- Drives the hollow input shaft of the reducer that rolls a robot's forearm.
- Datum: end face of that input shaft; positive toward the reducer; mm.
- Input shaft: spigot Ø41.98, 5.6 long; six M3 threads, 5 deep, on a Ø35.5 circle.
- A cable sleeve, Ø25, passes through the middle and turns at another speed.
- Mating pinion: 20 teeth, module 1, 20°, 38 mm away, from −13.5 to −0.5.
- Fixed walls at −16.5 and at +6; the room between them is Ø90 at its narrowest.
- Torque up to 2.4 N m, at 2,350 rpm, reversing; greased for life.
- One in each robot, 800 robots a year.

At 38 mm from a 20-tooth pinion the wheel has 2 × 38 − 20 = 56 teeth and measures 58 mm over the tips. The tooth force is only 2.4 N m / 28 mm = 86 N, but the pair must last without new grease. I therefore take 16MnCr5, turn and hob it, and case-harden it.

The wheel is 15.5 mm thick. It stands from −12.5 to +3, 4 mm from the wall behind and 3 from the one ahead. Its front has a 42 mm recess, ground after hardening, which fits over the spigot and centres the teeth.

Six M3 screws go in from the back. Their heads sink 4.5 mm, and 8 mm of metal stays under them, so an M3 × 12 uses 4 mm of the thread. The 27 mm bore leaves 1 mm all round the sleeve. The teeth run the full width, so the hob passes straight through.

The part in CadQuery (millimetres):

```python
"""Roll gear. Its axis is z, which runs toward the reducer; the brief's datum, the end face of the input shaft, lies at z = 193.5."""

import math
import cadquery as cq

CLEAR = {3: 3.4, 4: 4.5, 5: 5.5, 6: 6.6, 8: 9, 10: 11, 12: 13.5, 16: 18}  # ISO 273 medium, but 0.5 wider for M16


def involute(plane, teeth, module=1, backlash=0.08):
    """The sketch of a 20 degree spur gear with a tooth on its first axis."""
    pitch_r, base_r = teeth * module / 2, teeth * module / 2 * math.cos(math.radians(20))
    tip_r, root_r = pitch_r + module, pitch_r - 1.25 * module
    start_r = max(base_r, root_r)
    radii = (start_r, (start_r + tip_r) / 2, tip_r)
    halves = [half_tooth(r, teeth, module, backlash) for r in radii]
    sketch = plane
    for k in range(teeth):
        middle = 2 * math.pi * k / teeth
        rising, falling = (
            [(r * math.cos(middle + side * h), r * math.sin(middle + side * h)) for r, h in zip(radii, halves)]
            for side in (-1, 1)
        )
        sketch = sketch.lineTo(*rising[0]) if k else sketch.moveTo(*rising[0])
        sketch = sketch.threePointArc(rising[1], rising[2]).lineTo(*falling[2]).threePointArc(falling[1], falling[0])
    return sketch.close()


def half_tooth(r, teeth, module, backlash):
    """Half the angle that an involute tooth spans at a radius."""
    pitch_r, pressure = teeth * module / 2, math.radians(20)
    roll = math.acos(min(pitch_r * math.cos(pressure) / r, 1))
    return (math.pi * module / 2 - backlash) / (2 * pitch_r) + math.tan(pressure) - pressure - math.tan(roll) + roll


WAVE_SEAT_X = 227
WHEEL_TEETH = 56
WAVE_4 = dict(input=42, input_z=-33.5)
WHEEL_X = (181, WAVE_SEAT_X + WAVE_4["input_z"])
SLEEVE_D = 25

back, seat = WHEEL_X

# toothed blank
wheel = involute(cq.Workplane("XY", origin=(0, 0, back)), WHEEL_TEETH).extrude(seat + 3 - back)

# bore for the sleeve and seat for the reducer's input, with a chamfered mouth
wheel = (
    wheel.faces(">Z").workplane()
    .cboreHole(SLEEVE_D + 2, WAVE_4["input"], 3)
    .faces(">Z").edges(cq.selectors.NearestToPointSelector((0, 0, seat + 3)))
    .chamfer(0.5)
)

# screw holes, with their heads sunk into the back
wheel = (
    wheel.faces("<Z").workplane(origin=(0, 0, back))
    .polarArray(35.5 / 2, 0, 360, 6)
    .cboreHole(CLEAR[3], 6, 4.5)
)

result = wheel
```
